On each flank of a driverless cart, switchgear sits right behind a drive wheel and above a castor. It needs a screen against dirt and loose leads, which also props the thin outer cover. 300 a year.

Datum: x forward from the axle, y from the centre line, heights from the floor.
- Across: frame plate at y = 138, open from x = -135 to -40 above height 165; cover at y = 248.
- Rear plate: top at 110, from x = -335 to -198, with an M4 thread at x = -303, y = 193.
- Front plate: top at 229, beginning at x = -35, with an M4 thread at x = -26, y = 193. A wall stands at x = -17.
- The tyre comes back to x = -102 and up to 209. Switchgear ends at x = -114.
- Lights on the cover's inside, up to 4 mm thick, lie between heights 119 and 157.
- A sensor's 4 mm lead rises at x = -255, y = 234.
- Load: 300 N pushed inwards on the cover.

The two fixing faces lie at different heights, with the wheel between, so the section is a Z: a floor on the rear plate, a wall behind the tyre and a roof to the front plate. The wall stands at x = -112, just ahead of the switchgear and 9 mm clear of the tyre.

At 109.6 mm wide it fills the space from frame to cover with 0.2 mm at each side. A push on the cover therefore goes through the sheet into the frame, below and ahead of its opening. In 1.5 mm 5052, a strip only 50 mm wide holds about 800 N before it buckles, and the bends stiffen it further.

The wall's edges are cut back 5 mm between heights 118 and 160 for the lights. The floor has a 12 mm notch, 20 mm deep, for the lead. Both are cut on both edges, so one laser-cut blank with two bends fits either flank. One screw holds each end.

CAD program (OpenSCAD, mm):

```openscad
// Wheel guard. Shuts the switchgear off from the drive wheel and the castor's well, and props the side cover against the frame; the same piece right and left.
// Drawn with y = 0 at its own middle, which lies 193 mm from the cart's centre line; x and z are the cart's.

$fn = 96;
eps = 0.01;

RIGHT = -1;
LEFT = 1;
SIDES = [RIGHT, LEFT];
CLEAR = 4.5;  // M4
PLATE = 10;  // all frame plates
BRIDGE_Z = 100;  // undersides of the plates
MID_Z = 219;
BRIDGE_TOP = BRIDGE_Z + PLATE;
MID_TOP = MID_Z + PLATE;
SONAR_SIDE_X = -245;
SONAR_PLUG = 10;
GUARD_X = [-312, -112, -19];
GUARD_W = 109.6;
GUARD_SCREW_X = [-303, -26];
GUARD_NOTCH = [12, 40];
GUARD_RELIEF_Z = [118, 160];
GUARD_RELIEF_DEEP = 5;
SHEET = 1.5;

rear = GUARD_X[0];
wall = GUARD_X[1];
front = GUARD_X[2];
floor_z = BRIDGE_TOP + SHEET / 2;
roof_z = MID_TOP + SHEET / 2;

function arc(centre, r, from, to, steps = $fn / 4) =
    [for (i = [0 : steps])
        let (a = from + (to - from) * i / steps)
        centre + r * [cos(a), sin(a)]];

module drill(x, z, d, depth) {
    translate([x, 0, z - depth - eps])
        cylinder(d = d, h = depth + 2 * eps);
}

// A box, by its faces.
module brick(x0, x1, y0, y1, z0, z1) {
    translate([min(x0, x1), min(y0, y1), min(z0, z1)])
        cube([abs(x1 - x0), abs(y1 - y0), abs(z1 - z0)]);
}

// The section of the sheet with its two square bends.
module folded(t = SHEET) {
    low = [wall - 1.5 * t, floor_z + 1.5 * t];
    high = [wall + 1.5 * t, roof_z - 1.5 * t];
    polygon(concat(
        [[rear, floor_z - t / 2]],
        arc(low, 2 * t, -90, 0),
        arc(high, t, 180, 90),
        [[front, roof_z - t / 2], [front, roof_z + t / 2]],
        arc(high, 2 * t, 90, 180),
        arc(low, t, 0, -90),
        [[rear, floor_z + t / 2]]
    ));
}

module notch() {
    reach = (GUARD_NOTCH[1] - GUARD_NOTCH[0]) / 2;
    linear_extrude(SHEET + 2 * eps)
        hull()
            for (y = [-reach, reach])
                translate([0, y])
                    circle(d = GUARD_NOTCH[0]);
}

difference() {
    rotate([90, 0, 0])
        linear_extrude(GUARD_W, center = true)
            folded();

    drill(GUARD_SCREW_X[0], BRIDGE_TOP + SHEET, CLEAR, SHEET);
    drill(GUARD_SCREW_X[1], MID_TOP + SHEET, CLEAR, SHEET);

    for (side = SIDES) {
        // for the sonar's lead
        translate([SONAR_SIDE_X - SONAR_PLUG, side * GUARD_W / 2, BRIDGE_TOP - eps])
            notch();

        // for the light's backing and strip
        brick(wall - SHEET, wall + SHEET,
              side * (GUARD_W / 2 - GUARD_RELIEF_DEEP), side * GUARD_W,
              GUARD_RELIEF_Z[0], GUARD_RELIEF_Z[1]);
    }
}
```
